- Carries cables from a robot's turret neck across to its shoulder axis, where they enter the swinging arm.
- Datum: shoulder axis; x forward, z up, mm.
- Neck: opening x−203 to −161, z−173 to −139; M6 at (−215,−147), (−211,−169), (−153,−169), (−143,−135); Ø6 pins at (−213,−158), (−148,−152), the second a diamond pin.
- Arm side: a 1 mm stainless ring, Ø84–136, stands 0.5 proud for the arm's face seal. Eleven cables pass inside it.
- Outer side: cable clamp, M5 at (−117,−71), (−88,−105).
- Cover: M5 at (−13,76), (58,−6), (−50,−102), (−95,−5), (−200,−68). Its rim follows R76 about (0,8), R30 about (−209,−80), R52 about (−187,−138) and R100 about (−135,−66), with a R192 hollow about (−230,150).
- Cables twist 155° and 105°; IP54; 400 yearly.

The plate hangs from the neck, about 240 mm from the shoulder axis, yet must keep the seal's ring centred there. Plain M6 holes would let it shift by 0.3 mm each way at the neck, and turn until the ring is about 1.8 mm off centre, so two reamed 6 mm pin holes place it and the screws only clamp.

I laser cut it from 6 mm S235. That is thick enough for M5 threads, 1.2 diameters deep, for cover and clamp, so no nuts are needed behind it. Only the cover's thread at (58,−6) is shallower, 5.5 mm or 1.1 diameters, as it ends in the recess under the ring; its screw may enter the plate by 5 mm at most, or it pushes the ring off. The outline follows the cover's rim.

The cable window is 46 × 38 mm, 2 mm wider than the neck's opening all round. The hole at the shoulder axis is Ø80, just inside the ring's bore.

The ring sits in a milled recess, Ø136.4 and 0.5 mm deep. The recess is cut with the plate set on its pin holes, so the seal track takes its position from them. Edges where cables bend are broken, and the plate is painted.

The part in build123d (millimetres):

```python
"""Shoulder plate, drawn flat about the shoulder axis: x forward, y up (the brief's z), and z from the arm side at 0 to the cover side at 6."""

import math
from typing import NamedTuple
from build123d import *

LEAD = 0.8  # lead-in chamfer of seats and spigots
PITCH = {3: 0.5, 4: 0.7, 5: 0.8, 6: 1, 8: 1.25, 10: 1.5, 12: 1.75}
TAP_DRILL = {3: 2.5, 4: 3.3, 5: 4.2, 6: 5, 8: 6.8, 10: 8.5, 12: 10.2}
CLEARANCE = {3: 3.4, 4: 4.5, 5: 5.5, 6: 6.6, 8: 9, 10: 11, 12: 13.5, 16: 18}


def spot(axis, u, v, w):
    """A point at w along the axis; u, v are y, z across "x", x, z across "y", and x, y across "z"."""
    return Vector(*{"x": (w, u, v), "y": (u, w, v), "z": (u, v, w)}[axis])


def polar(r, degrees, centre=(0, 0)):
    return centre[0] + r * math.cos(math.radians(degrees)), centre[1] + r * math.sin(math.radians(degrees))


def ring(d, count, first=0, centre=(0, 0)):
    return tuple(polar(d / 2, first + 360 * k / count, centre) for k in range(count))


class Screws(NamedTuple):
    """Like screws along one axis: the heads bear at seat, and the tapped holes begin at joint."""
    axis: str
    places: tuple
    size: int
    length: float
    seat: float
    joint: float
    kind: str = "ISO4762"

    way = property(lambda s: 1 if s.joint > s.seat else -1)
    pitch = property(lambda s: 1 if s.kind == "plug" else PITCH[s.size])
    core = property(lambda s: s.size - 1 if s.kind == "plug" else TAP_DRILL[s.size])
    threaded = property(lambda s: s.seat + s.way * (s.length + 2 * s.pitch))
    drilled = property(lambda s: s.threaded + s.way * 2 * s.pitch)

    def shifted(self, by):
        """The same screws in a frame in which their origin lies at by."""
        u, v, w = (Vector(by).dot(spot(self.axis, *e)) for e in ((1, 0, 0), (0, 1, 0), (0, 0, 1)))
        return self._replace(places=tuple((a + u, b + v) for a, b in self.places), seat=self.seat + w, joint=self.joint + w)


class Dowel(NamedTuple):
    """A pin across a joint at w; half of it, or the length sunk, stands in the piece that lies toward way."""
    axis: str
    place: tuple
    d: int
    length: int
    w: float
    way: int
    sunk: int = 0

    deep = property(lambda p: p.sunk or p.length / 2)
    end = property(lambda p: p.w + p.way * (p.deep + 0.5))
    mate = property(lambda p: p._replace(way=-p.way))

    def about(self, centre):
        """The same pin, where its origin lies at that place."""
        return self._replace(place=(self.place[0] + centre[0], self.place[1] + centre[1]))


CLAMP_SEAT = 29
CLAMP_SPAN = 44
NECK_END = -233
NECK = [(-215, -147, 10), (-211, -169, 11), (-153, -169, 11), (-143, -135, 10)]
NECK_BORE = (-203, -161, -173, -139)
NECK_SCREWS = Screws("y", tuple(c[:2] for c in NECK), 6, 20, NECK_END - 6, NECK_END)
NECK_DOWELS = [Dowel("y", place, 6, 12, NECK_END, 1) for place in ((-213, -158), (-148, -152))]  # they centre the plate on the shoulder axis
SHOULDER_RIM, SHOULDER_HOLE = NECK_SCREWS.seat, 80
TRACK, TRACK_SUNK = (SHOULDER_HOLE + 4, 136, 1), 0.5  # the bare stainless ring on which the face seal runs: bore, diameter, thickness
TRACK_SEAT = TRACK[1] + 0.4
SHOULDER_SCREWS = Screws("y", ((-13, 76), (58, -6), (-50, -102), (-95, -5), (-200, -68)), 5, 35, SHOULDER_RIM - 30, SHOULDER_RIM)
NECK_MIDDLE = (sum(NECK_BORE[:2]) / 2, sum(NECK_BORE[2:]) / 2)
HARNESS_BEARING = math.degrees(math.atan2(-NECK_MIDDLE[1], -NECK_MIDDLE[0]))
SHOULDER_CLAMP = polar(-135, HARNESS_BEARING)
SHOULDER_CLAMP_SCREWS = Screws("y", ring(CLAMP_SPAN, 2, HARNESS_BEARING + 90, SHOULDER_CLAMP), 5, 35, SHOULDER_RIM - CLAMP_SEAT, SHOULDER_RIM)


def path(corners, closed=False):
    """Lines through (point, radius) corners, each rounded by its radius."""
    edges, ends = [], []
    for k, (p, r) in enumerate(corners):
        if not r:
            ends.append((p, None, p))
            continue
        a, b = (corners[k - 1][0] - p).normalized(), (corners[(k + 1) % len(corners)][0] - p).normalized()
        half = math.radians(a.get_angle(b)) / 2
        ends.append((p + a * (r / math.tan(half)), p + (a + b).normalized() * (r / math.sin(half) - r), p + b * (r / math.tan(half))))
    for k, (start, middle, end) in enumerate(ends):
        if middle is not None:
            edges.append(Edge.make_three_point_arc(start, middle, end))
        if (closed or k + 1 < len(ends)) and (ends[(k + 1) % len(ends)][0] - end).length > 1e-6:
            edges.append(Edge.make_line(end, ends[(k + 1) % len(ends)][0]))
    return edges


def tangents(circles):
    """A taut line led anticlockwise round (u, v, r) circles, a negative r being a hollow: the angles at which it meets and leaves each."""
    leave = [math.degrees(math.atan2(b[1] - a[1], b[0] - a[0]) - math.acos((a[2] - b[2]) / math.dist(a[:2], b[:2]))) for a, b in zip(circles, [*circles[1:], circles[0]])]
    return [(leave[k - 1], leave[k - 1] + ((leave[k] - leave[k - 1]) % 360 if c[2] > 0 else -((leave[k - 1] - leave[k]) % 360))) for k, c in enumerate(circles)]


def inset(circles, by):
    return [(u, v, r - by) for u, v, r in circles]


def rounded(u0, u1, v0, v1, r):
    """The four corner circles of a rounded rectangle."""
    return [(u0 + r, v0 + r, r), (u1 - r, v0 + r, r), (u1 - r, v1 - r, r), (u0 + r, v1 - r, r)]


def outline(axis, circles, w=0):
    arcs = [[spot(axis, *polar(r, t, (u, v)), w) for t in (a, (a + b) / 2, b)] for (u, v, r), (a, b) in zip(circles, tangents(circles))]
    return Wire([e for arc, after in zip(arcs, [*arcs[1:], arcs[0]]) for e in (Edge.make_three_point_arc(*arc), Edge.make_line(arc[2], after[0]))])


def turned(axis, profile, centre=(0, 0), seam=90):
    """A solid of revolution from [(radius, w, corner radius), ...]."""
    face = Face(Wire(path([(spot(axis, *polar(p[0], seam, centre), p[1]), p[2] if len(p) > 2 else 0) for p in profile], closed=True)))
    return Solid.revolve(face, 360, Axis(spot(axis, *centre, 0), spot(axis, 0, 0, 1)))


def remove(*solids):
    add(list(solids), mode=Mode.SUBTRACT)


def seat(axis, d, mouth, floor, centre=(0, 0), lead=LEAD):
    """A round seat with its lead-in."""
    out, r = math.copysign(1, mouth - floor), d / 2
    top = [(r, mouth - out * lead), (r + lead, mouth), (0, mouth)] if lead else [(r, mouth), (0, mouth)]
    remove(turned(axis, [(0, floor), (r, floor), *top], centre, 45))


def shoulder_outline(by=0, tail=0):
    return inset([(-tail * 0.3, 8, 76 - tail * 0.26), (-230, 150, -192), (-209 + tail, -80, 30), (-187 + tail * 0.8, -138 + tail * 0.3, 52), (-135, -66, 100)], by)


SHOULDER_WINDOW = inset(rounded(*NECK_BORE, 12), -2)

with BuildPart() as plate:
    with BuildSketch():
        add(Face(outline("z", shoulder_outline())))
        Circle(SHOULDER_HOLE / 2, mode=Mode.SUBTRACT)
        add(Face(outline("z", SHOULDER_WINDOW)), mode=Mode.SUBTRACT)
        for places, d in ((NECK_SCREWS.places, CLEARANCE[6]), (SHOULDER_SCREWS.places, 5), (SHOULDER_CLAMP_SCREWS.places, 5), *(([pin.place], pin.d) for pin in NECK_DOWELS)):
            with Locations(*places):
                Circle(d / 2, mode=Mode.SUBTRACT)
    extrude(amount=NECK_END - SHOULDER_RIM)
    seat("z", TRACK_SEAT, 0, TRACK_SUNK, lead=0)

result = plate.part
```
